At one end of an 800 A trunking length, a plate on each side of the busbars carries half of a 21 kA, 1 s earth fault from the housing into a clamped joint. Measured from the housing end, the centreline and mid-height, it starts on the outer face of a galvanised steel web at y = 16, flat up to z = ±65.5, with 25 mm of length free inside the end; it finishes with its outer face at y = 38.5 and its tip at x = 86, pressed between a steel plate and an insulator 135 high, and it passes outside an insulated bar whose outer face spreads from y = 14 at x = 8 to 29 at x = 31. The 6.5 kg joint pack is lowered in from above and, while slack, hangs on a 6 mm pin at each side, at x = 62, z = 50, free to move 2 mm either way along the run; 800 plates are needed a year.

This plate is both a conductor and a hook for the slack pack. I cut it from 2 mm galvanised steel, which welds to the web, and leave the zinc unpainted as the contact face.

The 25 mm tail lies on the web and is 131 high, to clear the channel's bends. Just outside the housing the plate folds out at 45 degrees, ahead of the spreading bar, and then runs straight to the tip at 134 high.

The pin's slot is open at the edge, so the pack can be lowered in and lifted out. Its floor is at z = 47, which puts a 6 mm pin at 50. It is 10.2 wide: the pin, 2 mm of travel each way and 0.2 of play. Both edges are slotted, so the same plate turned over serves the other side.

Between the slots 94 x 2 = 188 mm² remains. Half the fault gives 10,500/188 = 56 A/mm², an estimated rise of 150 K, to be tested.

The part in CadQuery (millimetres):

```python
"""Slotted earth plate, drawn on the -y side; x runs from the middle of the trunking length, so the housing end is at x = 370."""

import math

import cadquery as cq

SHEET, BEND_R = 1.5, 1.5
WIDTH = 130
HEIGHT = 140
END_X = 370
PLAY = 0.2
BRACKET_LEG = 25
BAR_T = 6
EPOXY = 0.25
FILM = 0.25
LINER_T = 0.5
POLE_PITCH = 17
TIP_X = 456
EARTH_T, EARTH_H, EARTH_FAN_X = 2, 134, 372
JOINT_GAP = 200
FLOAT = 2  # of pack and covers on each length, so that the joint takes 196 to 204
SPLICE_T = 3
PIN_D = 6
PIN_X = 38
PIN_Z = 50
WRAP = EPOXY + FILM
STACK_PITCH = BAR_T + 2 * WRAP
STACK_Y = 2 * STACK_PITCH
WEB_Y = STACK_Y + LINER_T  # inner face of a web
FLANGE_Z = HEIGHT / 2 - SHEET  # outer face of a channel's flange
JOINT_X = END_X + JOINT_GAP / 2
INSULATOR_T = POLE_PITCH - BAR_T - 2 * SPLICE_T
EARTH_Y = 2 * POLE_PITCH + INSULATOR_T / 2  # inner face of an earth plate's end
BOTH = (1, -1)


def make_earth_plate():  # masked from paint: its zinc is the contact face
    root, end, tail = WEB_Y + SHEET + EARTH_T / 2, EARTH_Y + EARTH_T / 2, END_X - BRACKET_LEG
    half = EARTH_T / 2
    shift = half * math.tan(math.radians(22.5))  # of a 45 degree bend's corners along the sheet
    fan_end = EARTH_FAN_X + end - root

    upper = [
        (tail, -root + half),
        (EARTH_FAN_X + shift, -root + half),
        (fan_end + shift, -end + half),
        (TIP_X, -end + half),
    ]
    lower = [
        (tail, -root - half),
        (EARTH_FAN_X - shift, -root - half),
        (fan_end - shift, -end - half),
        (TIP_X, -end - half),
    ]

    def corner(point):
        return cq.selectors.NearestToPointSelector((*point, 0))

    earth = (
        cq.Workplane("XY")
        .polyline(upper + lower[::-1])
        .close()
        .extrude(EARTH_H / 2, both=True)
        .edges(corner(lower[1]) + corner(upper[2]))  # insides of the bends
        .fillet(EARTH_T)
        .edges(corner(upper[1]) + corner(lower[2]))  # outsides of the bends
        .fillet(2 * EARTH_T)
    )
    notches = (  # the tail clears the channel's bends
        cq.Workplane("XY")
        .pushPoints([(tail, 0, s * FLANGE_Z) for s in BOTH])
        .box(2 * BRACKET_LEG + PLAY, WIDTH, 2 * (SHEET + BEND_R))
    )
    return earth.cut(notches)


slots = (
    cq.Workplane("XZ")
    .pushPoints([(JOINT_X - PIN_X, s * EARTH_H / 2) for s in BOTH])
    .rect(PIN_D + 2 * FLOAT + PLAY, EARTH_H - 2 * PIN_Z + PIN_D)
    .extrude(WIDTH)
    .edges("|Y")
    .fillet(PIN_D / 2)
)

result = make_earth_plate().cut(slots)
```
